A robot's lower leg moves fore and aft on a crank that carries its own servo. The servo's output is fixed to the knee link, so the crank swings with the servo's case. It should fit left and right legs.

Take positions from the ankle axis, with x measured outward from the robot's middle plane.
- Servo: ears at x 45, case 22.8 x 12.2 mm, inward to x 29, long end down, with that ear's hole 19.2 mm below the axis.
- Knee link: face at x 24.7, turning on a 1.7 mm screw on the ankle axis.
- Calf: hangs 20.5 mm below the axis on a 3 mm sleeve, 12 mm long, held by a 2 mm screw 18 mm long. Its knuckle fills x 17.7 to 24.7.
- A 4.4 mm boss on the calf reaches x 28.3. At full swing it comes 7.9 mm from the crank's centre line, 9.6 mm below the axis.
- Swing: 90 degrees. Load at the calf pin: 3.5 N standing, 11 N at stall.
- Quantity: 60 a year.

The calf pin is the loaded place. It sticks out of one side only, so it needs a deep root. I end the crank in a solid foot 6.6 mm high that runs outward under the servo. The sleeve sits 4.5 mm deep in it, and the screw goes on into solid plastic. The same foot takes the servo's ear screw from the other side.

The plate beside the servo is 4 mm thick and leaves 0.3 mm to the knee link. At full swing the calf's boss comes within 5.7 mm of the centre line, and a plate as wide as the servo reaches 6.1. I narrow it to 5.2 mm a side there, which leaves 0.5 mm. Both edges are cut, so the piece fits either leg. The waist still takes a 0.22 N m stall at 3 MPa.

No spline is clamped here, so stiff, cheap PLA serves. It prints flat on the servo plate.

The part in CadQuery (millimetres):

```python
"""Ankle crank."""

import cadquery as cq

POCKET = 0.2  # round a servo case
SCREW_D, SMALL = 2, 1.7  # thread-forming screws, which lock themselves; each enters two diameters or more
PILOT_D = {SCREW_D: 1.65, SMALL: 1.45}
LEAD_IN = 0.3
END_PLAY = 0.2  # under the head of a pivot screw
EYE_R = 3
IDLER_R = 4
PILOT_EXTRA = 0.8  # past a screw's tip
SLEEVE_SEAT_D = 3.1
LONG_SLEEVE = 12
SERVO_L, SERVO_W = 22.8, 12.2
SERVO_SHORT = 6.1
SERVO_LONG = SERVO_L - SERVO_SHORT
SERVO_DOWN = 16
EAR_T = 2.5
EAR_HOLE = 2.5
HALF_SERVO = SERVO_W / 2
LONG_POST = SERVO_LONG + POCKET
KNEE_X = 45
CRANK_LENGTH = 20.5
LEG_PLATE = (25, KNEE_X - SERVO_DOWN)
KNEE_INNER = 22.3
KNEE_RECESS = 0.4
CRANK_CORNER = 2.5
CRANK_WAIST_HALF = 5.2
KNUCKLE_FROM = 17.7

# how much of each screw passes freely
IDLER_GRIP = LEG_PLATE[0] - KNEE_INNER - KNEE_RECESS + END_PLAY
PIVOT_GRIP = LEG_PLATE[0] - KNUCKLE_FROM + END_PLAY


def bore(x, z, diameter, depth):
    """A cylinder along x; a negative depth runs towards -x."""
    return cq.Workplane("YZ", origin=(x, 0, z)).circle(diameter / 2).extrude(depth)


# Plate under a leg servo and the post for its long ear; the servo's axis is x, and its case hangs down.
bottom = -CRANK_LENGTH - EYE_R
crank = (
    cq.Workplane("XZ")
    .polyline([
        (LEG_PLATE[0], bottom),
        (KNEE_X, bottom),
        (KNEE_X, -LONG_POST - LEAD_IN),
        (KNEE_X - LEAD_IN, -LONG_POST),
        (LEG_PLATE[1], -LONG_POST),
        (LEG_PLATE[1], HALF_SERVO),
        (LEG_PLATE[0], HALF_SERVO),
    ])
    .close()
    .extrude(HALF_SERVO, both=True)
    .edges("|X").edges("<Z").chamfer(CRANK_CORNER)
)

# the calf's boss swings in here
waist = (-SERVO_LONG + EYE_R, -IDLER_R)
notches = (
    cq.Workplane("YZ", origin=(LEG_PLATE[0], 0, sum(waist) / 2))
    .rarray(HALF_SERVO + CRANK_WAIST_HALF, 1, 2, 1)
    .rect(HALF_SERVO - CRANK_WAIST_HALF, waist[1] - waist[0])
    .extrude(LEG_PLATE[1] - LEG_PLATE[0])
)
crank = crank.cut(notches)

# long ear's screw, knee idler, and crank pivot with the seat of its sleeve
crank = (
    crank
    .cut(bore(KNEE_X, -SERVO_LONG - EAR_HOLE, PILOT_D[SCREW_D], -(8 - EAR_T + PILOT_EXTRA)))
    .cut(bore(LEG_PLATE[0], 0, PILOT_D[SMALL], 6 - IDLER_GRIP + PILOT_EXTRA))
    .cut(bore(LEG_PLATE[0], -CRANK_LENGTH, PILOT_D[SCREW_D], 18 - PIVOT_GRIP + PILOT_EXTRA))
    .cut(bore(LEG_PLATE[0], -CRANK_LENGTH, SLEEVE_SEAT_D, LONG_SLEEVE - PIVOT_GRIP))
)
crank = crank.faces("<X").edges("%CIRCLE").chamfer(LEAD_IN)
crank = crank.faces(">X").edges("%CIRCLE").chamfer(LEAD_IN)

result = crank
```
